- Two of these, one on each side of a mast, hold the ends of a fixed hand bar. Places are from the mast's centre and the bracket's mid-height.
- Mast: steel tube, 50 mm wide and 20 mm deep.
- Bar: Ø22 steel tube, upright here, its axis 50 mm to the side and 16 mm in front.
- Two M8 screws pass through the bar from rear to front, 20 mm above and below the middle.
- Two horizontal gussets, 4 mm thick and centred 28 mm above and below, brace the bracket's front face against the mast.
- Load: a 300 N pull towards the user, 291 mm above the middle: 87 N·m.
- In plain view, within reach of hands. 40,000 a year.

With gussets taking the main bending, the bracket can be sheet: 3 mm S355MC, blanked and bent.

Its flat stands out 33 mm from the mast's side, 8 mm past the bar's axis, then the sheet turns forward through a quarter turn with a 3 mm inner radius. The bar lies against both flat and lip. The lip sets its place sideways, and runs on 8 mm past the bar's axis to stiffen the edge. That edge stands bare, 2.6 mm off the bar and within reach of hands, so the blank must be deburred and its edges rounded by about 0.5 mm before bending.

The screws are 40 mm apart, so 87 N·m becomes a pair of 2.2 kN forces at worst. Each acts only 8 mm in height from a gusset's middle. The bracket is 74 mm tall, which leaves 7 mm beyond each gusset for its weld.

The screws set the bend's radius. Curled round the bar itself, with an 11 mm inner radius, the sheet would begin to bend at the holes' centres. The screws' 14 mm heads would then seat on only their inner half: the sheet would curve away from the other half, by 1.9 mm at the rim, and tightening would bend the screws. With 3 mm the flat runs 8 mm past the holes' centres, enough for the heads' 7 mm. Ordinary S355 can crack in so tight a bend, so the sheet is the cold-forming grade, S355MC. The 8.5 mm holes end only 3.8 mm short of the bend. Punched in the flat they could still be pulled oval, so they are drilled after bending. The bracket is welded to mast and gussets, then powder coated.

The part in FreeCAD (millimetres):

```python
"""Bar bracket.

x runs outward from the mast's side, y along the height from the middle,
z forward from the sheet's rear face.
"""

import math

import FreeCAD as App
import Part
from FreeCAD import Vector

MAST_TUBE = (20, 50, 2, 4)
BAR_TUBE = (22, 2)
SHEET = 3  # S355MC, for the tight bend
BEND = 3  # inner radius, which leaves the screw heads a flat seat
BAR_X = 50
BAR_BOLTS = (-20, 20)

BAR_REACH = BAR_X - MAST_TUBE[1] / 2

half = 37
bar_radius = BAR_TUBE[0] / 2
inner = BAR_REACH + bar_radius
outer = inner + SHEET
flat_end = inner - BEND
bend_top = SHEET + BEND
top = SHEET + bar_radius + 8


def point(x, z):
    return Vector(x, -half, z)


def bend_middle(radius):
    d = radius * math.sqrt(0.5)
    return point(flat_end + d, bend_top - d)


# The folded sheet, seen along its height
profile = [
    Part.LineSegment(point(0, 0), point(flat_end, 0)),
    Part.Arc(point(flat_end, 0), bend_middle(BEND + SHEET), point(outer, bend_top)),
    Part.LineSegment(point(outer, bend_top), point(outer, top)),
    Part.LineSegment(point(outer, top), point(inner, top)),
    Part.LineSegment(point(inner, top), point(inner, bend_top)),
    Part.Arc(point(inner, bend_top), bend_middle(BEND), point(flat_end, SHEET)),
    Part.LineSegment(point(flat_end, SHEET), point(0, SHEET)),
    Part.LineSegment(point(0, SHEET), point(0, 0)),
]
wire = Part.Wire([curve.toShape() for curve in profile])
bracket = Part.Face(wire).extrude(Vector(0, 2 * half, 0))

# Rounded corners of the blank and of the flange
corners = [
    e for e in bracket.Edges
    if e.CenterOfMass.x < 0.01 and abs(e.CenterOfMass.y) > half - 0.01
]
bracket = bracket.makeFillet(1.5, corners)
corners = [
    e for e in bracket.Edges
    if e.CenterOfMass.z > top - 0.01 and abs(e.CenterOfMass.y) > half - 0.01
]
bracket = bracket.makeFillet(4, corners)

# Bolt holes, drilled after bending
holes = [Part.makeCylinder(8.5 / 2, 7, Vector(BAR_REACH, y, 0)) for y in BAR_BOLTS]

result = bracket.cut(holes)
Part.show(result)
```
